Up to 22 A crosses a rotor of a hand-operated solar switch through a pair of sprung blades that grip a fixed copper tongue at each end; the part is one blade, and 1,200,000 are needed a year. From the rotor's axis, it sits round a plastic land 11.8 mm square (3.4 mm corners) in a round seat of 19.2 mm, under a 5 mm wide ridge that clamps its middle; its arms run out through slots 6.6 mm wide, with 0.4 mm of room above them to bend into; beyond 13.2 mm the rotor is notched 11 mm wide, and the chamber's wall is at 19.4 mm. The tongues are 1.6 mm thick and begin at 14.5 mm, the pair's inner faces lie 1.1 mm apart, each contact needs about 4 N, and the blades strike the tongues sideways as the rotor snaps through 90°.

This blade is conductor and spring at once. Plain copper would conduct better but lose its spring when warm, so I stamp it from hardened beryllium copper strip and silver it for the contacts.

The strip is 0.5 mm thick and the arms 6.4 mm wide. A tongue spreads the pair by 0.5 mm, 0.25 mm a blade. Taken as a beam from the ridge's edge to the tongue, 12 mm, that gives 3 x 128,000 x 0.067 x 0.25 / 12³ = 3.7 N.

One blade carries 11 A: 3.4 A/mm² in the arms. The tightest place is beside the corners of the 12 mm square hole, where two strips of 2.5 mm remain: 11 / (2 x 2.5 x 0.5) = 4.4 A/mm², over a short length.

The ends reach 18.2 mm and so overlap the tongues by 3.7 mm. Their side edges turn up at 25° and rise about 0.7 mm, enough to ride onto a tongue. Both edges do so, because the same blade, turned over, serves the tongue's other face.

The model, in CadQuery:

```python
"""Switch blade. Its flared ends ride up on the greased tongues, and press on them with about 4 N each."""

from math import cos, radians, sin, tan
import cadquery as cq

ROD = (10, 10, 2.5)
ROD_LAND = 1
BLADE_R, BLADE_W, BLADE_EYE_D, BLADE_T = 18.2, 6.4, 19, 0.5
FLARE_W = 4.6
FLARE_Y = 3.6
FLARE_L = 1.6
FLARE_ANGLE = 25
FLARE_R = 1


def polar(radius, angle):
    return (radius * cos(radians(angle)), radius * sin(radians(angle)))


def grown(rounded, by):
    """Width, height and corner radius of a rounded rectangle, larger all round."""
    return rounded[0] + 2 * by, rounded[1] + 2 * by, max(rounded[2] + by, 0.5)


def blade_middle(play=0, reach=BLADE_R - FLARE_W):
    """A blade's eye and arms, or with play the room for them. A land of plastic keeps the eye off the rod."""
    width, height, corner = grown(ROD, ROD_LAND - play)
    eye = cq.Workplane("XY").rect(width, height).extrude(BLADE_T).edges("|Z").fillet(corner)
    return (
        cq.Workplane("XY")
        .rect(2 * reach, BLADE_W + 2 * play)
        .extrude(BLADE_T)
        .union(cq.Workplane("XY").circle(BLADE_EYE_D / 2 + play).extrude(BLADE_T))
        .edges("|Z")
        .filter(lambda e: abs(e.Center().x) < BLADE_EYE_D / 2)
        .fillet(2)
        .cut(eye)
    )


# One side of the strip's edge view, with sharp bends: lower bend, tip, upper bend
mitre = BLADE_T / 2 * tan(radians(FLARE_ANGLE / 2))
tip_y, tip_z = polar(FLARE_L, FLARE_ANGLE)
half_y, half_z = polar(BLADE_T / 2, FLARE_ANGLE + 90)
FLARE_SIDE = [
    (FLARE_Y + mitre, 0),
    (FLARE_Y + tip_y - half_y, BLADE_T / 2 + tip_z - half_z),
    (FLARE_Y + tip_y + half_y, BLADE_T / 2 + tip_z + half_z),
    (FLARE_Y - mitre, BLADE_T),
]
FLARE_LINE = FLARE_SIDE + [(-y, z) for y, z in reversed(FLARE_SIDE)]

blade = blade_middle()
for x in (-BLADE_R, BLADE_R - FLARE_W):
    flare = (
        cq.Workplane("YZ", origin=(x, 0, 0))
        .polyline(FLARE_LINE)
        .close()
        .extrude(FLARE_W)
        .edges("|X")
        .filter(lambda e: abs(e.Center().z - BLADE_T) < 0.01)
        .fillet(FLARE_R)
        .edges("|X")
        .edges("<Z")
        .fillet(FLARE_R + BLADE_T)
    )
    blade = blade.union(flare)

result = blade
```
